- Bumper round the four propellers of a 320 g quadcopter that flies near people.
- Datum: centre of its flat underside, which rests on a floor plate.
- Propellers: 76 mm, at (±40.5, ±40.5), tips about 2 mm up.
- Standoffs: 4 mm, at (±23.5, 0) and (0, ±25.5).
- A 29 mm square transmitter, its corners rounded to 2.5 mm radius, stands in the middle, turned 45 degrees.
- Three sprung feet per propeller enter from above, at 0 and ±70 degrees from the outward diagonal. Seated, each is 5 mm wide and fills radii 41.25 to 44.75 from the propeller's axis; its shoulder stops 3 mm up. Its sole arrives at radius 45.4 and its toe at 46.4. A barb on the inner side springs out to 40.35, 0.3 mm up.
- A 9 N push on the rim must not reach a blade.
- Room: 190 mm square. 60 a year.

Blades set the bore: 79 mm leaves 1.5 mm all round. The rings are 2.6 mm wide and 3 mm high, and share a 2 mm wall where they meet. Hollow bridges join them on the outside. The whole measures 168.2 mm over the eyes.

PA12 is stiff enough to hold the gap; I estimate contact at 10 N, so the 9 N push needs a test. A soft elastomer would touch at a fraction of that. Printed flat in powder, the rings bend along the layers, and the undercut eyes need no tool.

Each eye is 5.3 mm wide. Its funnel opens to radii 40.5 to 45.8, so it catches the sole and bends the foot inward, then narrows to a throat from 41.1 to 44.9. Below the throat a rebate 0.8 mm deep and 0.7 mm high takes the barb.

The standoff holes are 4.3 mm with a small lead-in. The middle is open for the transmitter.

The model, in CadQuery:

```python
"""Guard. Four rings that share their walls, four hollow bridges, twelve eyes for the struts and four for the standoffs."""

from math import asin, cos, degrees, radians, sin, sqrt, tan
import cadquery as cq

PITCH = 81
HALF = PITCH / 2
STANDOFF_D = 4
SIDE_POST, END_POST = 23.5, 25.5
POSTS = [(SIDE_POST, 0), (0, END_POST), (-SIDE_POST, 0), (0, -END_POST)]
ROTORS = [(-HALF, -HALF, 225, 1), (HALF, -HALF, 315, -1), (HALF, HALF, 45, 1), (-HALF, HALF, 135, -1)]
PLAY = 0.3
LEAD_IN = 0.4
RING_BORE, RING_WALL, RING_H, RING_EDGE, BRIDGE_R = 79, 2.6, 3, 0.4, 44
RING_IN = RING_BORE / 2
RING_OUT = RING_BORE / 2 + RING_WALL
WELL = 40                       # opening round the video unit
LEG_ANGLES = (-70, 0, 70)
LUG_W, LUG_OUT = 8.2, 46.5
EYE_W, EYE_MOUTH = 5.3, (40.5, 45.8)  # radii of the funnel that takes the foot's tip
EYE_IN, EYE_OUT, EYE_THROAT, REBATE = 41.1, 44.9, 1.3, (0.8, 0.7)  # the tongue fills the throat; the barb stands in the rebate under it


def polar(radius, angle, x=0, y=0):
    return x + radius * cos(radians(angle)), y + radius * sin(radians(angle))


MOTOR_CENTRES = [(x, y) for x, y, *_ in ROTORS]

span = degrees(asin(HALF / (RING_OUT + BRIDGE_R)))
bridge = HALF + HALF / tan(radians(span))
eyes = [cq.Location((x, y, 0), (0, 0, 1), out + leg) for x, y, out, _ in ROTORS for leg in LEG_ANGLES]

well = cq.Workplane("XY").rect(WELL, WELL).extrude(RING_H)
gap = (
    cq.Workplane("XY")
    .polyline([(HALF, 0), (2 * HALF, -HALF / 2), (2 * HALF, HALF / 2)])
    .close()
    .extrude(RING_H)
    .cut(cq.Workplane("XY").center(bridge, 0).circle(BRIDGE_R + RING_WALL).extrude(RING_H))
)
for x, y in MOTOR_CENTRES:
    ring = cq.Workplane("XY").center(x, y).circle(RING_OUT).extrude(RING_H)
    well = well.cut(ring)
    if x > 0:
        gap = gap.cut(ring)
well = well.edges("|Z").fillet(0.5)
gap = gap.edges("|Z").fillet(0.5)

eye = (
    cq.Workplane("XZ")
    .polyline([
        (EYE_IN - REBATE[0], 0), (EYE_OUT, 0), (EYE_OUT, EYE_THROAT), (EYE_MOUTH[1], RING_H), (EYE_MOUTH[0], RING_H),
        (EYE_IN, EYE_THROAT), (EYE_IN, REBATE[1]), (EYE_IN - REBATE[0], REBATE[1]),
    ])
    .close()
    .extrude(EYE_W / 2, both=True)
)
lug = (
    cq.Workplane("XY")
    .center((RING_IN + RING_EDGE + LUG_OUT) / 2, 0)
    .rect(LUG_OUT - RING_IN - RING_EDGE, LUG_W)
    .extrude(RING_H)
    .edges("|Z")
    .fillet(0.8)
)

outline = cq.Workplane("XY").moveTo(*polar(BRIDGE_R, 180 + span, bridge))
for turn in range(0, 360, 90):
    outline = outline.threePointArc(
        polar(bridge - BRIDGE_R, turn),
        polar(BRIDGE_R, turn + 180 - span, *polar(bridge, turn)),
    ).threePointArc(
        polar(HALF * sqrt(2) + RING_OUT, turn + 45),
        polar(BRIDGE_R, turn + 270 + span, *polar(bridge, turn + 90)),
    )
guard = outline.close().pushPoints(MOTOR_CENTRES).circle(RING_IN).extrude(RING_H).cut(well)
for turn in range(0, 360, 90):
    guard = guard.cut(gap.rotate((0, 0, 0), (0, 0, 1), turn))
guard = guard.faces(">Z").edges().fillet(RING_EDGE)

guard = guard.union(cq.Workplane("XY").newObject([lug.val().moved(place) for place in eyes]))
for place in eyes:
    guard = guard.cut(cq.Workplane(obj=eye.val().moved(place)))
guard = (
    guard.copyWorkplane(cq.Workplane("XY", origin=(0, 0, RING_H)))
    .pushPoints(POSTS)
    .cskHole(STANDOFF_D + PLAY, STANDOFF_D + PLAY + 2 * LEAD_IN, 90)
)

result = guard
```
